Two joints of a robot arm, waist and bend, use the same drive, and this is its motor housing: 40 a year. z 0 is the reducer's rear face; the motor lies at negative z.

- Reducer: 160 mm flange, eight M8 screws on a 144 circle, 115 mm spigot 3 mm long.
- Stator: 115 mm outside, z −5 to −39, bonded in; its lead's plug needs a 12 mm way to the rear at radius 47.5.
- Rotor bearing 40 × 52 × 7, fixed, z −43 to −50.
- Brake: 82 mm body from z −50 rearward, three M3 screws on a 72 circle, 5 N m.
- Behind it come a round drive, 84 mm, and a cap with a 107.9 mm spigot and four M3 screws on a 116 circle, at z −73.

In the bend, a ring of 124.1 mm bore supports the housing from z −56 to −68, and the cap passes in up to 500 N of the column's weight. Rotor and stator must run concentric.

Concentricity decides the process: the housing is turned from 6061-T6, and its holes are drilled in a jig. One 115.06 mm bore takes both the reducer's spigot and the stator, so the two share an axis, with 0.06 mm left for the adhesive.

A 9 mm bulkhead behind the stator carries the bearing in a seat 0.01 mm under its ring, and the brake in an 82 mm pilot 2 mm deep. The brake's 5 N m goes into three M3 threads there, and a 12 mm hole lets the stator's lead through. Behind the bulkhead the bore opens to 108 mm for the cap's spigot.

Outside, an 8 mm flange is clamped with the reducer by the M8 screws. The body is 123.96 mm, so it slips into the support ring with 0.14 mm of play. The wall is 4.4 mm round the stator, where the motor itself stiffens it, and 8 mm under the ring, where the column's weight comes in.

The model, in CadQuery:

```python
"""Large housing."""

import math
import cadquery as cq


def ring(d, count, first=0.0):
    """The points of a bolt circle."""
    angles = [math.radians(first + k * 360 / count) for k in range(count)]
    return [(d / 2 * math.cos(a), d / 2 * math.sin(a)) for a in angles]


CLEAR = {3: 3.4, 4: 4.5, 5: 5.5, 6: 6.6, 8: 9}  # clearance holes, ISO 273 medium
BLIND = {3: 8, 4: 11, 5: 13, 6: 16, 8: 22}  # depth of blind tapped holes
LEAD_IN = 0.5
SLIP = 0.04
GLUE = 0.06
M7 = 0.01

# waist and bend: size 40 strain wave unit, 115 mm frameless motor
flange_d = 160
bolt, bolts = 8, ring(144, 8, 22.5)
stator_d, stator_end = 115, -39
bearing_d, bearing_width = 52, 7
lead_d, lead_y = 12, 47.5
front, back = -41, -50  # bulkhead
brake_d, brake_circle = 82, 72
housing_d, rear_bore = 124, 108
length, collar = 73, 8
BRAKE_PILOT = 2


def holes(z, points, d, depth):
    """Round cutters from height z, upwards for a positive depth and downwards for a negative one."""
    return cq.Workplane("XY", origin=(0, 0, z)).pushPoints(points).circle(d / 2).extrude(depth)


def turned(*outline):
    """A body of revolution about z through points (diameter, z); a third number chamfers that corner."""
    points = []
    for k, (d, z, *edge) in enumerate(outline):
        here = cq.Vector(d / 2, z)
        beside = [cq.Vector(p[0] / 2, p[1]) for p in (outline[k - 1], outline[(k + 1) % len(outline)])]
        points += [here + (p - here).normalized() * edge[0] for p in beside] if edge else [here]
    return (cq.Workplane("XZ")
            .polyline([(p.x, p.y) for p in points]).close()
            .revolve(360, (0, 0, 0), (0, 1, 0)))


# The inner outline from the rear end up: brake room, the brake's pilot, bearing seat, stator seat.
motor_rooms = [
    (rear_bore, -length, LEAD_IN), (rear_bore, back - BRAKE_PILOT),
    (brake_d, back - BRAKE_PILOT, LEAD_IN), (brake_d, back),
    (bearing_d - M7, back, LEAD_IN), (bearing_d - M7, back + bearing_width),
    (bearing_d - 3, back + bearing_width), (bearing_d - 3, front),
    (stator_d - 4, front), (stator_d - 4, stator_end),
    (stator_d + GLUE, stator_end), (stator_d + GLUE, 0, LEAD_IN),
]
brake_screws = ring(brake_circle, 3)
cap_screws = ring((housing_d + rear_bore) / 2, 4, 45)

result = (
    turned(*motor_rooms, (flange_d, 0), (flange_d, -collar),
           (housing_d - SLIP, -collar), (housing_d - SLIP, -length, LEAD_IN))
    .cut(holes(0, bolts, CLEAR[bolt], -collar))
    .cut(holes(front, brake_screws, 3, back - front))
    .cut(holes(front, [(0, lead_y)], lead_d, back - front - BRAKE_PILOT))
    .cut(holes(-length, cap_screws, 3, BLIND[3]))
)
```
